Behind each backrest stile of an outdoor lounger, a prop arm swings on an M6 bolt whose axis is 10 mm behind the stile's rear face; a block must carry that bolt. The stile is 22 mm thick, the arm, 18 mm thick, runs 2.6 mm from its inner face, and the bolt's head, 2 mm high, must stay within the stile's outer face. The prop pushes with 0.96 kN: 0.72 kN toward the stile and 0.63 kN along it, footward. When the back lies flat, a rack tooth passes under the block, its surface 21 mm from the stile at a point 5 mm headward of the bolt and rising toward the stile at 19 degrees going footward. 10,000 a year.

The block is acacia, 64 mm long and 20 × 20 mm, cut from moulded strip. Being 20 mm wide and flush with the stile's inner face, it leaves 2 mm for the bolt's head. A 6.5 mm hole takes the bolt.

The rear is bevelled at 19 degrees from 5 mm headward of the bolt, parallel to the tooth below. This lets the block run 37 mm footward, where it is still 5.5 mm thick, instead of stopping short.

Most of the push presses the block against the stile. The rest shears the glue: 0.63 kN over 64 × 14 mm of flat face is 0.7 MPa. But the arm pushes beside the block, 21.6 mm from the middle of the glue, and 0.72 kN there rolls the block with 15.6 N·m. This pulls at the glue's outer edge with 15,600 / (64 × 14² / 6) = 7.4 MPa, less 0.8 MPa from the push itself. The 6.6 MPa left is about what hardwood bears across the grain, so the glue can't be trusted alone.

Two countersunk 3.5 mm screws, 35 and 25 mm long, keep the block from rolling. It would tip about the inner edge of its flat face, 7 mm from the screws and 14.6 mm from the arm's middle, and pull them with 0.72 × 14.6 / 7 = 1.5 kN, or 0.75 kN each. They reach 15 and 13 mm into the stile, where such a screw pulls out of hardwood at about 1.8 kN. One goes in square to the stile, and the other square to the bevel, so that its head seats fully.

The model, in OpenSCAD:

```openscad
// Cleat. The block behind a stile that carries the prop's bolt; its +y face is glued to the stile.

$fn = 96;

EASE = 3; // radius of the eased edges
RAMP = 19;
CLEAT_W = 20;
CLEAT_H = 20;
CLEAT_FROM = -27;
CLEAT_TO = 37;
CLEAT_BEVEL = -5; // from here on the cleat is bevelled, to clear a tooth's ramp by 1 mm when the backrest is flat
CLEAT_SCREWS = [[-16, 0], [17, RAMP]]; // where each enters the stile, and its slant
CLEAT_HOLE = 6.5;
SCREW_HEAD = 7;
SCREW_HOLE = 4;
eps = 0.1;

// The hole of each screw, driven square to the cleat's back or its bevel.
module cleat_screws() {
    for (screw = CLEAT_SCREWS) {
        slant = screw[1];
        way = [-sin(slant), cos(slant)];
        entry = [screw[0], CLEAT_H / 2];
        head = entry - way * ((entry - [CLEAT_BEVEL, -CLEAT_H / 2]) * way);
        translate(concat(head, 0))
            rotate([-90, 0, slant])
                screw_hole();
    }
}

// A countersunk hole of 90 degrees, from the head up along z.
module screw_hole() {
    translate([0, 0, -eps]) {
        cylinder(d = SCREW_HOLE, h = CLEAT_H + 2 * eps);
        cylinder(r1 = SCREW_HEAD / 2 + eps, r2 = 0, h = SCREW_HEAD / 2 + eps);
    }
}

module bevel() {
    linear_extrude(2 * CLEAT_W, center = true)
        polygon([
            [CLEAT_BEVEL - eps, -CLEAT_H / 2 - eps * tan(RAMP)],
            [CLEAT_TO + eps, -CLEAT_H / 2 - eps],
            [CLEAT_TO + eps, -CLEAT_H / 2 + (CLEAT_TO + eps - CLEAT_BEVEL) * tan(RAMP)],
        ]);
}

module cleat() {
    difference() {
        translate([CLEAT_FROM, 0, 0])
            rotate([90, 0, 90])
                linear_extrude(CLEAT_TO - CLEAT_FROM)
                    offset(r = EASE)
                        offset(delta = -EASE)
                            square([CLEAT_H, CLEAT_W], center = true);
        bevel();
        cylinder(d = CLEAT_HOLE, h = CLEAT_W + 2 * eps, center = true);
        cleat_screws();
    }
}

cleat();
```
